A contactor's magnet pulls on two identical plates, one at each end of a sliding plunger, and each must carry the flux from the plunger out to flat yoke faces 32 mm wide. About the plunger's axis, the plate seats on a 12 mm shoulder and is held by a 6.5 mm spigot. Two return springs, 4.5 mm in outside diameter, pass through the front plate's plane 13.05 mm to the left and right of the axis; housing ribs stand 16.6 mm above and below, and a wall 15.8 mm to the side. The closed pull is about 34 N, with a metal-to-metal stop at each end of a 3.5 mm stroke. One million plates a year are needed.

Flux wants soft iron and a flat face, and a million a year wants a press: DC01 strip, 2 mm thick, pierced and blanked in one stroke so that it stays flat, then nickel-plated.

The plate measures 30 x 32 mm, which covers most of the yoke faces and leaves 0.6 mm to the ribs. The centre hole is 6.6 mm, so the plunger's shoulder bears on about 79 mm² of plate, iron on iron. From there the flux spreads through a ring of π x 12 x 2 = 75 mm², less than the plunger's own 113 mm². The plate therefore saturates first; thicker strip would carry more flux but add moving mass to every impact.

A notch 5 mm deep and 6.6 mm wide in each side lets the return springs through, with 0.8 mm to spare at the bottom and about 1 mm on each flank. The corners have 1 mm radii. The outline is symmetrical, so the same plate serves both ends.

The part in CadQuery (millimetres):

```python
"""Armature."""

import cadquery as cq

PLAY = 0.1
ARMATURE_W, ARMATURE_L, ARMATURE_T, ARMATURE_R, ARMATURE_NOTCH = 30, 32, 2, 1, (5, 6.6)
SPIGOT_D = 6.5

hole = SPIGOT_D + PLAY

# A rectangle with a notch in each side
plate = (
    cq.Workplane("XY")
    .box(ARMATURE_W, ARMATURE_L, ARMATURE_T, centered=(True, True, False))
    .faces(">Z")
    .workplane()
    .rarray(ARMATURE_W, 1, 2, 1)
    .rect(2 * ARMATURE_NOTCH[0], ARMATURE_NOTCH[1])
    .cutThruAll()
    .edges("|Z")
    .fillet(ARMATURE_R)
    .faces(">Z")
    .workplane()
    .hole(hole)
)

result = plate
```
